- Female contact in the coupler of a charging adapter: 32 A for hours at 230 V. Live, neutral and earth use the same part.
- Datum: the coupler's face, depths behind it. The charger's pins are 3.5 mm across and reach 10 mm deep (earth) or 7.5 mm (live, neutral). The grip should be the same for both.
- The contact is put in from behind. Its bore in the coupler's body is 5.4 mm wide from 1.5 to 19 mm deep, then 5.8 mm, widening to 6.1 mm at 38 mm.
- A holder closes the bore at 38 mm and backs the contact. Its hole is 5.1 mm.
- Behind the holder a 6 mm² stranded core is joined to it, and potting is poured round. The potting must not reach the contact faces; a 4 × 1 mm O-ring may be used.
- Ambient −25 to +40 °C, damp.
- Make 60,000 a year.

The socket must grip a short pin and a long one equally, and still carry the 32 A of the 6 mm² core crimped into it. It is turned from phosphor bronze, which springs, and silver plated.

Two crossed slits, 12 mm long, make four tines. Only a short throat at their tips grips: it is 3.2 mm wide for the 3.5 mm pin. Behind it the bore is relieved to 3.7 mm, down to 8.6 mm from the mouth. The earth pin enters 8.3 mm, so it touches nothing further in. The force, some 5 N a tine, is an estimate still to be tested.

At their thinnest the tines together keep about 6 mm², the same section as the core, though bronze conducts less than a fifth as well as copper. They taper to 4.7 mm at the tips. A pin lifts each by about 0.2 mm, to 5.1 mm across in the 5.4 mm bore; straight 5 mm tines would touch it.

A 5.6 mm land stands on the holder. Its 4.2 mm groove leaves the O-ring (5.8 − 4.2) / 2 = 0.8 mm, a squeeze of 20%.

The model, in OpenSCAD:

```openscad
// Power socket.

$fn = 96;
eps = 0.01;

BARREL_BORE = 3.6;  // crimped on 6 mm2; barrels are drawn round, as before the crimp
BARREL_DEPTH = 8;
LIP = 1.5;
BODY_LENGTH = 38;

// Power socket: four tines of 5 N
pin = 3.5;
throat = 3.2;
relief = 3.7;
relief_end = 8.6;
slit = 0.6;
slit_length = 12;
tines = 5;
tip = 4.7;
taper = 6;
nose = 17.5;
land = 5.6;
groove = 4.2;
tail = 4.8;
tail_length = 10;

THROAT_LENGTH = 1.5;
RELIEF_RAMP = 0.7;
MOUTH = 0.2;  // the mouth is so much wider than the pin
SOCKET_PLAY = 0.2;
SOCKET_SEAL_AT = 2.5;
SOCKET_SEAL_W = 1.3;

POWER_LENGTH = BODY_LENGTH - LIP - SOCKET_PLAY;

function slope(length, angle) = length * tan(angle);

// Half the section of a drilled hole with its 118 degree point.
module drilled(d, mouth, bottom) {
    dir = sign(bottom - mouth);
    polygon([
        [0, mouth - dir * eps],
        [d / 2, mouth - dir * eps],
        [d / 2, bottom],
        [0, bottom + dir * slope(d / 2, 31)]
    ]);
}

// From the mouth to the tail's end; z = 0 is the shoulder that stands on the holder.
module socket_profile(length) {
    polygon([
        [0, length],
        [tip / 2, length],
        [tines / 2, length - taper],
        [tines / 2, length - nose],
        [land / 2, length - nose - (land - tines) / 2],
        [land / 2, 0],
        [tail / 2, 0],
        [tail / 2, 0.1 - tail_length],
        [tail / 2 - 0.1, -tail_length],
        [0, -tail_length]
    ]);
}

// The bored relief; z = 0 is the mouth.
module relief_profile() {
    polygon([
        [0, -THROAT_LENGTH],
        [throat / 2, -THROAT_LENGTH],
        [relief / 2, -THROAT_LENGTH - RELIEF_RAMP],
        [relief / 2, -relief_end],
        [0, -relief_end]
    ]);
}

module socket_section(length) {
    mouth = (pin + MOUTH) / 2;
    seal_at = length - nose - SOCKET_SEAL_AT;
    difference() {
        socket_profile(length);
        drilled(throat, length, length - slit_length - 1);
        drilled(BARREL_BORE, -tail_length, BARREL_DEPTH - tail_length);
        polygon([[0, length + eps], [mouth + eps, length + eps], [0, length - mouth]]);
        // An O-ring in this groove keeps the potting from the tines, and water from the cores
        translate([groove / 2, seal_at - SOCKET_SEAL_W / 2])
            square([land - groove / 2, SOCKET_SEAL_W]);
        translate([0, length])
            relief_profile();
    }
}

module make_socket(length) {
    difference() {
        rotate_extrude()
            socket_section(length);
        // Two crossed slits part the four tines
        for (a = [0, 90])
            rotate([0, 0, a])
                translate([-slit / 2, -land / 2, length - slit_length])
                    cube([slit, land, slit_length + eps]);
    }
}

make_socket(POWER_LENGTH);
```
